A servo's second gear must take its drive from low down, beside a fixed tower that stands on its own axis. Zero height is the face of the bush in the tower's top.

- The tower is up to 6 mm across and fills the axis below z = 0.
- Driving pinion: 12 teeth, module 0.3, 20°, shift +0.3, bronze, 9 mm away, z = -3.9 to -1.4. Ratio 4:1.
- On that same axis lie a wheel of radius 6.8 below z = -3.9, a pinion of radius 3.43 from z = -1.3 to 3.2, and a wheel of radius 7.24 above that.
- The driven pinion has 10 teeth, module 0.4, shift +0.4, turned down to 4.3 mm between its shoulder at z = 2.3 and its end at z = 0.1, with a 3.6 mm pilot. It is pressed in from above.
- 0.16 N m at stall; end float 0.3 mm in all; greased.
- One per servo, 20,000 a year.

The drive comes in below the tower's top and leaves above it, so a flat disc cannot join the two. I make the wheel a bell: teeth at the bottom, a sleeve round the tower and a web over it.

The teeth are 48 at module 0.3 with a shift of -0.3, and 1.5 mm wide. They sit between the neighbours on the next axis with 0.5 mm below and 0.6 mm above. The sleeve is 8.6 mm outside and 6.6 mm inside, so it clears the tower by 0.3 mm and the pinion beside it by 1.27 mm.

The web is 2 mm thick and broached to the form of the pinion's stubs, 0.012 mm tight on their tips; the flanks carry the torque. A countersink on top takes the pilot.

At stall the teeth see only 0.16 / 0.0072 = 22 N. Brass C360 bears that and turns, broaches and hobs cleanly from bar.

The part in build123d (millimetres):

```python
"""Second wheel.

Its lower, toothed face lies on z = 0, which is z = -3.4 in the brief. SECOND and BELL_Z give heights from the servo's underside, 30.8 below the brief's zero.
"""

from math import acos, cos, degrees, pi, radians, sin, tan
from typing import NamedTuple
from build123d import *

LEAD_IN = 0.3
PRESSURE_ANGLE = 20


class Teeth(NamedTuple):
    module: float
    count: int
    shift: float
    backlash: float

    @property
    def pitch_d(self):
        return self.module * self.count

    @property
    def tip_d(self):
        return self.pitch_d + 2 * self.module * (1 + self.shift)

    @property
    def root_d(self):
        return self.pitch_d - 2 * self.module * (1.25 - self.shift)


def stage(module, pinion, wheel, shift, backlash):
    return Teeth(module, pinion, shift, backlash), Teeth(module, wheel, -shift, backlash)


FIRST_PINION, SECOND_WHEEL = stage(0.3, 12, 48, 0.3, 0.02)
SECOND_PINION, THIRD_WHEEL = stage(0.4, 10, 35, 0.4, 0.015)  # at stall 1350 MPa on the flanks and 230 in the roots


class Pinion(NamedTuple):
    """Heights in the product: its two ends, and the step where its teeth are turned down to the stubs by which the wheel drives it.

    The stubs taper to a round pilot, so that the pinion centres in the wheel and, when turned, drops into its teeth before the press begins.
    """
    teeth: Teeth
    stub_end: float
    step: float
    end: float
    stub_d: float
    pilot_d: float
    taper: float

    @property
    def length(self):
        return abs(self.end - self.stub_end)

    @property
    def stub_l(self):
        return abs(self.step - self.stub_end)


SECOND = Pinion(SECOND_PINION, 30.9, 33.1, 36.6, 4.3, 3.6, 0.7)
SECOND_WHEEL_T = 1.5
BELL_Z, BELL_D, BELL_BORE_D, BELL_WEB, BELL_CHAMFER = 27.4, 8.6, 6.6, 2, 0.3  # the second wheel reaches down over the tower
PRESS = 0.012  # the stubs' flanks carry the torque, so their tips only centre
UP = (Align.CENTER, Align.CENTER, Align.MIN)


def polar(radius, angle):
    return radius * cos(angle), radius * sin(angle)


def spun(points):
    """The half section of a round piece, from (radius, z) points."""
    with BuildSketch(Plane.XZ) as section:
        with BuildLine():
            Polyline(*points, close=True)
        make_face()
    return section.sketch


def tooth_outline(teeth, tip_d=None):
    """Involute teeth with rounded roots, the first on +X; tip_d cuts them down."""
    base = teeth.pitch_d / 2 * cos(radians(PRESSURE_ANGLE))
    tip, root = (tip_d or teeth.tip_d) / 2, teeth.root_d / 2
    foot = root + teeth.module / 4
    thickness = teeth.module * (pi / 2 + 2 * teeth.shift * tan(radians(PRESSURE_ANGLE))) - teeth.backlash

    def half(r):
        roll = acos(min(base / r, 1))
        return thickness / teeth.pitch_d + tan(radians(PRESSURE_ANGLE)) - radians(PRESSURE_ANGLE) - tan(roll) + roll

    radii = [foot + (tip - foot) * k / 5 for k in range(6)]
    pitch = 2 * pi / teeth.count
    with BuildLine(mode=Mode.PRIVATE) as tooth:
        Spline(*[polar(r, -half(r)) for r in radii])
        ThreePointArc(polar(tip, -half(tip)), (tip, 0), polar(tip, half(tip)))
        Spline(*[polar(r, half(r)) for r in reversed(radii)])
        ThreePointArc(polar(foot, half(foot)), polar(root, pitch / 2), polar(foot, pitch - half(foot)))
    with BuildSketch() as outline:
        make_face([edge.rotate(Axis.Z, degrees(k * pitch)) for k in range(teeth.count) for edge in tooth.edges()])
    return outline.sketch


def stub_hole(pinion):
    """The broached hole of a wheel: tight on the tips of the pinion's stub teeth, and keyed by their flanks."""
    with BuildSketch() as hole:
        add(tooth_outline(pinion.teeth._replace(backlash=0), pinion.stub_d - PRESS))
        Circle(pinion.pilot_d / 2)
    return hole.sketch


def countersink(pinion, mouth, inward):
    """The lead-in of a wheel's hole."""
    r = pinion.pilot_d / 2 + LEAD_IN
    with BuildPart() as cone:
        revolve(spun([(0, mouth), (r, mouth), (0, mouth + inward * r)]), Axis.Z)
    return cone.part


height = SECOND.step - BELL_Z
with BuildPart() as wheel:
    extrude(tooth_outline(SECOND_WHEEL), amount=SECOND_WHEEL_T)
    Cylinder(BELL_D / 2, height, align=UP)
    chamfer(wheel.edges().group_by(Axis.Z)[-1], BELL_CHAMFER)
    Cylinder(BELL_BORE_D / 2, height - BELL_WEB, align=UP, mode=Mode.SUBTRACT)
    extrude(stub_hole(SECOND), amount=height, mode=Mode.SUBTRACT)
    add(countersink(SECOND, height, -1), mode=Mode.SUBTRACT)

result = wheel.part
```
